A CR2032 cell slides under a circuit board in a hand-held instrument. Its minus pole faces up and needs a sprung contact.

From the cell's axis and the board's underside:

- the minus face is 17.6 mm across and lies 1.4 mm below the board;
- around it is the can's rim, 20 mm across and 1.7 mm below the board. It is plus, and touching it with the cell in place shorts the cell;
- the cell enters moving toward -y, and leaves the same way back;
- the board is 0.8 mm thick and has a plated 1.1 mm hole at (0, 9.3), with copper beside it for solder.

The contact should press with about 1 N, and must neither catch the cell's edge nor take a set over years of cell changes. Indoor and dry-site use; 20,000 a year.

The leaf is rooted on the side where the cell enters and slopes away from it at 6°. The incoming edge therefore slides along the underside and never meets a free end. The last 1.2 mm turns up, so a rounded knee rests on the pole about 5 mm past the axis.

Phosphor bronze strip, 0.3 mm thick and 3 mm wide, is stamped, bent and nickel-plated. The arm is 11 mm long and is bent 4° further than it sits, so the cell pushes it back by 11 x sin 4°, nearly 0.8 mm. At 1.7 N/mm that gives 1.3 N, and about 315 MPa at the root, which hard strip stands without setting.

Where the leaf crosses the can's rim it is still the flat foot, soldered against the board. Its underside is 0.3 mm down, so 1.4 mm of air remains above the plus pole. A 0.5 mm wide pin places it in the board. The bend below the pin needs room in the hole too, so the pin stands at y = 9.6, 0.3 mm off the hole's centre. There the outer corners of a 0.8 mm pin would be 0.60 mm from that centre and foul the 1.1 mm hole by 0.05 mm. Those of the 0.5 mm pin are 0.515 mm from it and clear the hole by 0.035 mm.

The model, in CadQuery:

```python
"""Face contact. A pin through the board, a foot soldered under it, and the leaf that springs on the cell's face.

The origin is on the board's underside, 8.7 mm from the cell's axis toward +y. The leaf is drawn as it sits on the cell; it is made with 4 degrees more bend.
"""

from math import cos, radians, sin, tan
import cadquery as cq

BOARD_Z = 5.8
CELL_H = 3.2
CELL_Z = 1.2
CONTACT_T, CONTACT_R = 0.3, 0.6
LEAF_W = 3
LEAF_HEEL = 0.9
LEAF_FOOT = 3
LEAF_TIP = 1.2
LEAF_SLOPE = 6
LEAF_LIFT = 40
PIN_W = 0.5  # its corners clear the board's 1.1 mm hole
PIN_H = 1.5
LEAF_ARM = (BOARD_Z - CONTACT_T - CELL_Z - CELL_H + 0.05) / sin(radians(LEAF_SLOPE))

slope, lift, mid = radians(LEAF_SLOPE), radians(LEAF_LIFT - LEAF_SLOPE), -CONTACT_T / 2
knee = (-LEAF_FOOT - LEAF_ARM * cos(slope), mid - LEAF_ARM * sin(slope))
tip = (knee[0] - LEAF_TIP * cos(lift), knee[1] + LEAF_TIP * sin(lift))

# Middle line of the strip, and the mitre at each of its points, to be multiplied by half the thickness
line = [(LEAF_HEEL, PIN_H), (LEAF_HEEL, mid), (-LEAF_FOOT, mid), knee, tip]
bend = 1 + cos(slope + lift)
mitres = [
    (-1, 0),
    (-1, 1),
    (-tan(slope / 2), 1),
    ((sin(lift) - sin(slope)) / bend, (cos(lift) + cos(slope)) / bend),
    (sin(lift), cos(lift)),
]
half = CONTACT_T / 2
upper = [(y + half * my, z + half * mz) for (y, z), (my, mz) in zip(line, mitres)]
lower = [(y - half * my, z - half * mz) for (y, z), (my, mz) in zip(line, mitres)]

contact = (
    cq.Workplane("YZ")
    .workplane(offset=-LEAF_W / 2)
    .polyline(upper + lower[::-1])
    .close()
    .extrude(LEAF_W)
)

# Bends: the heel and the knee turn up, the foot turns down
for inside, outside in [(upper[1], lower[1]), (lower[2], upper[2]), (upper[3], lower[3])]:
    contact = contact.edges(cq.selectors.NearestToPointSelector((0, *inside))).fillet(CONTACT_R)
    contact = contact.edges(cq.selectors.NearestToPointSelector((0, *outside))).fillet(CONTACT_R + CONTACT_T)

# Narrow the heel to the pin
contact = contact.cut(
    cq.Workplane("XY")
    .rarray(PIN_W + LEAF_W, 1, 2, 1)
    .box(LEAF_W, LEAF_W, 4 * PIN_H, centered=(True, False, True))
)

result = contact
```
